The right-hand end of a hollow steel beam in a damp packhouse has to be closed, and its members tied together there.

- The beam's end shows a box, 400 mm wide and 200 mm high with 8 mm walls. Above it, on 6 mm packings, stand two square tubes of 100 mm with 10 mm walls, their centres 150 mm either side of the middle. Datum: the middle of the box's underside.
- All three are welded to this piece all round, and must be able to breathe while that is done.
- It carries no load from outside. People pass close by.
- Nothing may stand out beyond the beam's 400 mm width.
- Yearly need: 12.

One flat plate can close all three sections, so I cut it from 8 mm S355 by laser; a dozen a year needs no tool. The thickness matches the box's wall, which suits one weld setting.

It is 392 mm wide and 298 mm high, from 4 mm to 302 mm above the datum, with 12 mm corners. So a 4 mm ledge is left on the ends of the outer walls, and the weld lies there. On a plate flush with the beam, a bead of that size would stand out 4 mm at each side, past the 400 mm.

No torch gets into the 6 mm gap between the box and each tube. So each side has a notch 100 mm deep, from 196 mm to 210 mm above the datum and with its mouth rounded alike, through which the seams at the gap are welded from outside. It ends 4 mm past the tube's inner side, where these seams meet those in the trough between the tubes, which are welded from above.

Three 10 mm vents are cut in the same pass: one into the box, 32 mm above its underside, and one into each tube, at 232 mm. Without them, hot air in the closed sections would blow through the last of the weld. They sit low in each section, but don't drain it: water would stand 19 mm deep in the box and 11 mm deep in the tubes before any ran out. So once the beam is painted, these vents and those at its other end are each closed with a rubber plug. The outline's edges are broken by 0.3 mm on both faces, since hands reach them.

The model, in CadQuery:

```python
"""End plate, lying flat: the origin is the middle of the box's underside, y points up the beam's end and z away from the beam."""

import cadquery as cq

EDGE_BREAK = 0.3  # of the cut edges that a hand meets; on laser-cut and sawn pieces too long for the tumbler they are brushed so by hand
BOX_W = 400
BOX_H = 200
CORNER = 16
TUBE = 100
PACKING_T = 6  # the gap between the box and each tube
LEDGE = 4  # of the walls' ends, left bare for the weld
END_T, VENT = 8, 10
END_W, END_H = BOX_W - 2 * LEDGE, BOX_H + PACKING_T + TUBE - 2 * LEDGE
NOTCH = TUBE, PACKING_T + 2 * LEDGE  # depth and height; the seams at the gap are welded through it
RAIL_Y = (BOX_W - TUBE) / 2


def both(pitch):
    return -pitch / 2, pitch / 2


notches = (
    cq.Workplane("XY")
    .pushPoints([(x, BOX_H + PACKING_T / 2) for x in both(END_W)])
    .rect(2 * NOTCH[0], NOTCH[1])
    .extrude(END_T)
)
vents = (
    cq.Workplane("XY")
    .pushPoints([(0, 2 * CORNER), *((y, BOX_H + 2 * CORNER) for y in both(2 * RAIL_Y))])
    .circle(VENT / 2)
    .extrude(END_T)
)

plate = (
    cq.Workplane("XY", origin=(0, LEDGE, 0))
    .box(END_W, END_H, END_T, centered=(True, False, False))
    .cut(notches)
    .edges("|Z and (<X or >X)")
    .fillet(CORNER - LEDGE)  # the corners and the notches' mouths
    .cut(vents)
    .faces("|Z")
    .edges()
    .chamfer(EDGE_BREAK)
)

result = plate
```
